- The face of a toy robot: black and glossy at rest, glowing when an LED behind it lights.
- Datum: bottom edge of the helmet's window, in the middle; depths are measured forward from the neck's axis.
- Window: 14.5 mm high and 34.4 mm across at its widest, 10 mm up. A chin piece, 6.5 mm wide at the bottom edge, rises 1.3 mm into it.
- The helmet's face stands 21 mm forward in the middle and curves back to about 12 mm near the window's sides.
- Above the window, 18 mm up and 8 mm to each side, are two 2 mm pegs with shoulders at 9.2 mm.
- The helmet's back half closes behind at 7.95 mm.
- LED tip: 7.7 mm up, 7.2 mm forward.
- It must not come out through the window.
- 200,000 a year.

Smoked polystyrene gives the dark gloss straight from the mould, passes the LED's light and costs little. It is brittle, so the face lies 0.5 mm below the helmet's skin, where a fall hits the helmet first.

The visor is a shallow cup that fills the window with 0.1 mm around it. Its front is about 1.3 mm thick and its sides 1.2 mm, so the glow has no dark patches from thick spots. The hollow leaves room for the light to spread.

A flange 1.2 mm thick rises behind the helmet's brow and sits on the two pegs through 2.2 mm holes. The back half of the helmet closes 0.05 mm behind it. It needs no glue, and it is too tall to pass the window.

The mould parts at the cup's open back, and the gate sits on the flange, out of sight. Inside corners are rounded, because PS cracks from sharp ones. The two at the top of the notch for the chin piece, about 10 mm long, have a radius of 0.3 mm. Left square, they could start a crack; with the hollow's 0.6 mm they would foul the chin piece, which clears 0.3 mm by 0.05 mm.

The part in build123d (millimetres):

```python
"""Visor. A shallow cup behind the window, with a flange that sits on two pegs; the back of the helmet holds it there.
The window's bottom edge lies at z = 183.3 and the neck's axis at x = y = 0; the face looks toward -y."""

import math
from bisect import bisect
from functools import cache
from itertools import accumulate
from build123d import *

ON, ARC = "on a curve", "on an arc"
FRONT = -1
INNER, OUTER = -1, 1
wall = 1.3
inner_wall = 1.2  # cups and flanges
rib_draft = 0.6
root_r = 0.3
shortest_run = 13  # of a corner that is rounded
fit = 0.1  # a side, between pieces that stay put
helmet_rows = [(179.5, 19.3, 19.5, 20.5), (191, 20.1, 21, 21.7), (197, 20.4, 21.3, 22), (219.3, 20.2, 20.3, 21.5)]
visor_half = [(0, 183.3), (6, 183.6, ON), (12.7, 185), (14, 188.5), (17.2, 193.3), (16.2, 197.8), (0, 197.8)]
visor_pegs, visor_peg_d, visor_back = [(8, 201.3), (-8, 201.3)], 2, -8
chin = [(0, 179.8), (4.2, 179.8), (2.9, 184.6), (0, 184.6)]


def slope(degrees):
    return math.tan(math.radians(degrees))


def spot(axes, *values):
    """The point whose coordinates are given in the order of axes, such as "zxy"."""
    return Vector(*(values[axes.index(a)] for a in "xyz"))


def both(half):
    """An outline from its right half, mirrored about its second axis."""
    return half + [(-p[0], *p[1:]) for p in half[::-1] if p[0]]


def outline(points, axes, level, grow=0.0):
    """A closed wire through points (u, v) at a level, moved out by grow. A point marked ON or ARC lies on a curve between corners; the others are corners."""
    flat = [complex(*p[:2]) for p in points]
    turn = math.copysign(1, sum((a.conjugate() * b).imag for a, b in zip(flat, flat[1:] + flat[:1])))
    spots = []
    for a, b, c in zip(flat[-1:] + flat, flat, flat[1:] + flat[:1]):
        one, two = (-1j * turn * d / abs(d) for d in (b - a, c - b))
        b += grow * (one + two) / max(1 + (one.conjugate() * two).real, 0.3)
        spots.append(spot(axes, b.real, b.imag, level))
    corners = [k for k, p in enumerate(points) if len(p) == 2]
    if not corners:
        return Wire([Edge.make_spline(spots, periodic=True)])
    runs = [((spots * 2)[a : b + 1], (points * 2)[a + 1][-1]) for a, b in zip(corners, corners[1:] + [corners[0] + len(spots)])]
    return Wire([Edge.make_line(*run) if len(run) == 2 else Edge.make_three_point_arc(*run) if kind == ARC else Edge.make_spline(run) for run, kind in runs])


def prism(points, axes, start, end, draft=0.0, grow=0.0, edge=0.0):
    """An outline extruded from start to end along the third of axes; it narrows by the draft on the way, and edge chamfers its far end."""
    base = outline(points, axes, start, grow)
    if not draft and not edge:
        return Solid.extrude(Face(base), spot(axes, 0, 0, end - start))
    far = grow - abs(end - start) * slope(draft)
    shoulder = [outline(points, axes, end - math.copysign(edge, end - start), far + edge * slope(draft))] if edge else []
    return Solid.make_loft([base, *shoulder, outline(points, axes, end, far - edge)], ruled=True)


def rect(u0, u1, v0, v1):
    return [(u0, v0), (u1, v0), (u1, v1), (u0, v1)]


def spun(profile, origin, direction):
    """A profile of points (along, radius) revolved about an axis."""
    frame = Plane(origin, z_dir=direction)
    closed = [(profile[0][0], 0)] * bool(profile[0][1]) + list(profile) + [(profile[-1][0], 0)] * bool(profile[-1][1])
    return Solid.revolve(Face(frame.from_local_coords(outline(closed, "zxy", 0))), 360, Axis(origin, direction))


def post(at, axes, start, end, d, draft=0.0):
    """A round post or hole at (u, v) along the third of axes, d across at start; it narrows by the draft on the way."""
    way = spot(axes, 0, 0, math.copysign(1, end - start))
    return spun([(0, d / 2), (abs(end - start), d / 2 - abs(end - start) * slope(draft))], spot(axes, *at, start), way)


def section(x, y0, y1, z0, z1, above, below, mid, lean, side, axes):
    """The outline across x: y0 to y1 wide at mid, z0 to z1 high; above and below say how full its halves are (2: an ellipse)."""
    y, half, edges = (y0 + y1) / 2, (y1 - y0) / 2, []
    for way, high, power in ((1, z1 - mid, above), (-1, z0 - mid, below)):
        if way == -side:
            edges.append(Edge.make_line(spot(axes, x, y1, mid), spot(axes, x, y0, mid)))
            continue
        inward = min(lean * abs(high), 0.6 * half)
        turns = [k * math.pi / 400 for k in range(401)]
        rise = [abs(math.sin(t)) ** (2 / power) if 0 < k < 400 else 0 for k, t in enumerate(turns)]
        fine = [complex(y + (half - inward * r) * math.copysign(abs(math.cos(t)) ** (2 / power), math.cos(t)), mid + high * r) for t, r in zip(turns, rise)]
        run = [0, *accumulate(abs(b - a) for a, b in zip(fine, fine[1:]))]
        marks = [(bisect(run, s := run[-1] * k / 12) - 1, s) for k in range(1, 12)]
        points = [fine[0], *(fine[i] + (fine[i + 1] - fine[i]) * (s - run[i]) / (run[i + 1] - run[i]) for i, s in marks), fine[-1]]
        ends = [spot(axes, 0, -inward, end * high).normalized() * (run[-1] / 12) for end in (1, -1)]
        edges.append(Edge.make_spline([spot(axes, x, p.real, p.imag) for p in points], ends, parameters=list(range(13)), scale=False))
    return Wire(edges)


def rounded(row, depth, power, kept):
    """Rows that close an end over depth: power 2 is a dome and 3 a flatter one; kept is the share of the width that stays at the tip."""
    x, y0, y1, z0, z1, above, below, mid = row
    y, rows = (y0 + y1) / 2, []
    for f in (0.12, 0.2, 0.3, 0.4, 0.5, 0.6, 0.7, 0.8, 0.87, 0.93, 0.97, 0.99, 1):
        wide = kept + (1 - kept) * f
        rise = 0.9 * (1 - (1 - f**power) ** (1 / power)) + 0.1 * f
        rows.append((x + depth * (rise - 0.012) / 0.988, y + (y0 - y) * wide, y + (y1 - y) * wide, mid + (z0 - mid) * f, mid + (z1 - mid) * f, above, below, mid))
    return rows


def even(rows, count):
    """Rows at even steps, on curves that pass through the given ones and never overshoot them."""
    steps = [math.hypot(b[0] - a[0], max(abs(v - u) for u, v in zip(a[1:5], b[1:5]))) for a, b in zip(rows, rows[1:])]
    rates = [[(v - u) / h for u, v in zip(a, b)] for a, b, h in zip(rows, rows[1:], steps)]
    slopes = [rates[0], *([2 * p * q / (p + q) if p * q > 0 else 0 for p, q in zip(a, b)] for a, b in zip(rates, rates[1:])), rates[-1]]
    out = []
    for i in range(count):
        s, k = i * sum(steps) / (count - 1), 0
        while k < len(steps) - 1 and s > steps[k]:
            s, k = s - steps[k], k + 1
        t, h = s / steps[k], steps[k]
        out.append([(1 + 2 * t) * (1 - t) ** 2 * a + t * (1 - t) ** 2 * h * p + t * t * (3 - 2 * t) * b + t * t * (t - 1) * h * q for a, b, p, q in zip(rows[k], rows[k + 1], slopes[k], slopes[k + 1])])
    return out


def body(rows, axes, under=0.0, side=0, start=None, end=None, count=22, widest=None):
    """A smooth solid through rows (along, across from and to, up from and to, fullness above and below, widest line), a depth under the skin.
    side 1 or -1 gives the half above or below the widest line, which runs a little past it. start and end are as for rounded(); None leaves that end square.
    widest gives the widest line at each place along, where it leans."""
    for way, how in ((1, start), (-1, end)):
        first, *rest = rows[::way]
        rows = ((rounded(first, way * how[0], *how[1:]) if how else [first]) + rest)[::way]
    rows, wires = even(rows, count), []
    for k, row in enumerate(rows):
        a, b = rows[max(k - 1, 0)], rows[min(k + 1, count - 1)]
        inward = [(b[i] - a[i]) / (b[0] - a[0]) * (1 if i % 2 else -1) for i in range(1, 5)]
        back = math.sin(math.atan(sum(inward) / 4))
        sizes = [row[i] + under * (math.hypot(1, s) - s * back) * (1 if i % 2 else -1) for i, s in enumerate(inward, 1)]
        wires.append(section(row[0] - under * back, *sizes, *row[5:7], (widest(row[0] - under * back) if widest else row[7]) - side * (0.7 + 0.2 * under), slope(1.5) * abs(side), side, axes))
    return Solid.make_loft(wires)


def less(shape, *tools):
    return Compound(shape.cut(*tools).solids())


def within(shape, tool):
    return Compound([solid for part in shape.solids() for solid in (part.intersect(tool) or ShapeList()).solids()])


def cut(*tools):
    """Takes tools away from the piece that is being built."""
    add([solid for tool in tools for solid in tool.solids()], mode=Mode.SUBTRACT, clean=False)


def join(*shapes):
    """Adds shapes to the piece that is being built."""
    add([solid for shape in shapes for solid in shape.solids()], clean=False)


def sharp_edges(shape, kind):
    """The INNER or the OUTER corners of a shape."""
    sides = {}
    for face in shape.faces():
        for edge in face.edges():
            sides.setdefault(edge, []).append((face, edge))
    found = []
    for (face, edge), *others in sides.values():
        if others:
            one, two = face.normal_at(edge @ 0.5), others[0][0].normal_at(edge @ 0.5)
            if one.get_angle(two) > 30 and kind * one.cross(two).dot(edge % 0.5) > 0:
                found.append(edge)
    return found


def long_runs(edges):
    """The edges that form runs longer than shortest_run; the others stay square."""
    runs = []
    for edge in edges:
        ends = set(edge.vertices())
        met = [run for run in runs if any(ends.intersection(other.vertices()) for other in run)]
        runs = [run for run in runs if run not in met] + [sum(met, [edge])]
    return [edge for run in runs if sum(edge.length for edge in run) > shortest_run for edge in run]


def filleted(shape, radius, where, kind=OUTER):
    """The shape with its corners of that kind rounded, where the middle of the edge passes the test."""
    return shape.fillet(radius, long_runs(edge for edge in sharp_edges(shape, kind) if where(edge @ 0.5)))


def round_inside(piece, radius, where):
    """Rounds inside corners of the piece that is being built."""
    add(filleted(piece.part, radius, where, INNER).solids(), mode=Mode.REPLACE, clean=False)


def beyond(axes, side, level=0.0):
    """All that lies across the parting from the half on that side."""
    return prism(rect(-250, 250, -250, 250), axes, level, level - side * 100)


ALONG_Y = "xzy"


@cache
def helmet_form(under, side):
    return body([(z, -w, w, -front, back, 2.15, 2.1, 0) for z, w, front, back in helmet_rows], "zxy", under, side, start=(9, 2.7, 0), end=(19, 2.05, 0))


def visor_window(grow):
    return less(prism(both(visor_half), ALONG_Y, visor_back + 1, -26, rib_draft, 0.1 + grow), prism(both(chin), ALONG_Y, visor_back + 2, -27, -rib_draft, -grow))


with BuildPart() as visor:
    window = filleted(visor_window(-fit), root_r, lambda at: at.Z < 186, INNER)  # the notch for the chin is rounded here, before the face cuts its corners shorter than shortest_run
    join(within(window, helmet_form(0.5, FRONT)))
    join(prism(both([(0, 197), (11.5, 197), (10.5, 204.3), (0, 204.3)]), ALONG_Y, visor_back + 0.5, visor_back - inner_wall, 2))
    cut(beyond(ALONG_Y, FRONT, visor_back), within(visor_window(-fit - inner_wall), helmet_form(0.5 + wall, FRONT)))
    round_inside(visor, inner_wall / 2, lambda at: at.Z < 197)
    round_inside(visor, root_r, lambda at: at.Z > 197)
    cut(*(post(at, ALONG_Y, 0, -26, visor_peg_d + 2 * fit) for at in visor_pegs))

result = visor.part
```
